To change a robotic mower's cutting height, the owner turns a threaded drum. This part rides on the drum and lifts the cup that holds the cutter motor.

Heights run upward from the cup's mouth.

- Cup: 88 mm across, with three screw holes for 3.5 mm tapping screws at radius 47 mm, 120 degrees apart.
- Drum, coaxial: four-start thread, lead 36 mm, 60 mm at the root and 64.4 mm at the crest. Flanks lean 30 degrees, and grooves are 3.2 mm wide at the root. Two opposite flats interrupt the thread.
- Guide: an 88 mm bore with three keyways in line with the screws, 8 mm wide and reaching radius 51 mm. The part slides 30 mm in it.
- The motor's 4 mm lead rises at radius 38.3 mm, opposite one keyway, and arrives with its plug fitted.
- Load: 91 N upward if the mower lands on its cutter.
- Dry, never greased again. 20,000 a year.

A full internal thread would need an unscrewing core. Four short teeth do the same job, one in each start, each 16 degrees long. The mould halves meet across their crests and draw straight off.

The teeth are 3.0 mm wide at the tip. They end 0.25 mm short of the grooves' floor, where the grooves are 3.5 mm wide, which leaves 0.24 mm a side. When the drum's flats pass two teeth, the other two carry the 91 N. Each root is about 5.6 × 9 mm, so the shear stress is about 46 / 50 = 0.9 MPa. Acetal runs on the drum without grease.

A ring 8 mm high holds the teeth. Its 2.5 mm flange lies on the cup and has three ears, 7.4 mm wide, that fit the keyways and take the screws. The ears reach radius 50.7 mm.

The lead's plug wouldn't pass through a closed hole, so the flange has a notch 5.4 mm wide, open at the rim.

The model, in build123d:

```python
"""Height nut. The cup's mouth lies at z = 135."""

from math import cos, radians, sin, tan
from build123d import *

THIN = 2.5  # small mouldings
DRAFT = 1
CLEAR = 3.9
CUP_R = 44
EAR_R = 47
CUTTER_LEAD_R = 38.3
DRUM_R = 30
THREAD_DEPTH = 2.2
LEAD = 36
STARTS = 4
NUT_Z = (135, 143)


def slope(angle):
    return tan(radians(angle))


def polar(r, angle, centre=(0, 0)):
    return centre[0] + r * cos(radians(angle)), centre[1] + r * sin(radians(angle))


def rounded(points, r):
    """A polygon with radius r, or a radius each, at its corners."""
    face = Face(Wire.make_polygon(points))
    for p, radius in zip(points, r if isinstance(r, (list, tuple)) else [r] * len(points)):
        if radius:
            face = face.fillet_2d(radius, [face.vertices().sort_by_distance(p)[0]])
    return face


def pad(x, y, z, r=0, draft=DRAFT, grow=0.0):
    """A rounded block that has its size at z[0] and narrows toward z[1]."""
    def rim(height, out):
        x0, x1, y0, y1 = min(x) - out, max(x) + out, min(y) - out, max(y) + out
        return rounded([(x0, y0, height), (x1, y0, height), (x1, y1, height), (x0, y1, height)], r and max(r + out, 0.3)).outer_wire()
    return Solid.make_loft([rim(z[0], grow), rim(z[1], grow - abs(z[1] - z[0]) * slope(draft))], ruled=True)


def boss(d, z0, z1, at=(0, 0), draft=DRAFT):
    """A round boss or core pin that has diameter d at z0 and narrows toward z1."""
    base, high = Plane((at[0], at[1], z0), x_dir=(1, 0, 0), z_dir=(0, 0, 1 if z1 > z0 else -1)), abs(z1 - z0)
    return Solid.make_cone(d / 2, d / 2 - high * slope(draft), high, base) if draft else Solid.make_cylinder(d / 2, high, base)


def hole(d, z0, z1, at=(0, 0)):
    return boss(d, z0, z1, at, 0)


def turned(profile):
    """A body of revolution about Z through (r, z)."""
    return Solid.revolve(Face(Wire.make_polygon([(r, 0, z) for r, z in profile])), 360, Axis.Z)


def around(shape, count, start=0):
    return [shape.rotate(Axis.Z, start + 360 * k / count) for k in range(count)]


def cut(*shapes):
    for shape in shapes:
        add(shape, mode=Mode.SUBTRACT)


def ears():
    return [polar(EAR_R, 120 * k) for k in range(3)]


(low, top), bore = NUT_Z, DRUM_R + THREAD_DEPTH + 0.25
with BuildPart() as nut:
    with BuildSketch(Plane.XY.offset(low)):
        Circle(CUP_R - 0.2)
        with PolarLocations(EAR_R - 2, 3):
            RectangleRounded(11.4, 7.4, 2)
    extrude(amount=THIN)
    add(boss(2 * bore + 4, low + 1, top))
    cut(turned([(0, low - 1), (bore + 0.2, low - 1), (bore + 0.1, (low + top) / 2), (bore + 0.2, top + 1), (0, top + 1)]))
    flank = THREAD_DEPTH * slope(30)
    tip = (LEAD / STARTS - 2 * flank) / 4 - 0.1
    section = [(bore + 1, tip + flank), (bore, tip + flank), (bore - THREAD_DEPTH, tip)]
    section += [(r, -z) for r, z in section[::-1]]
    tooth = Solid.make_loft([Wire.make_polygon([(*polar(r, 180 / STARTS + a), (low + top) / 2 + z + a * LEAD / 360) for r, z in section]) for a in (-8, 0, 8)])
    add(around(tooth, STARTS))  # one short tooth in each start of the thread
    cut([hole(CLEAR, low - 1, top, at) for at in ears()])
    cut(pad((-CUP_R - 5, 2.7 - CUTTER_LEAD_R), (-2.7, 2.7), (low - 1, top), 2.6, 0))  # open notch for the motor's lead

result = nut.part
```
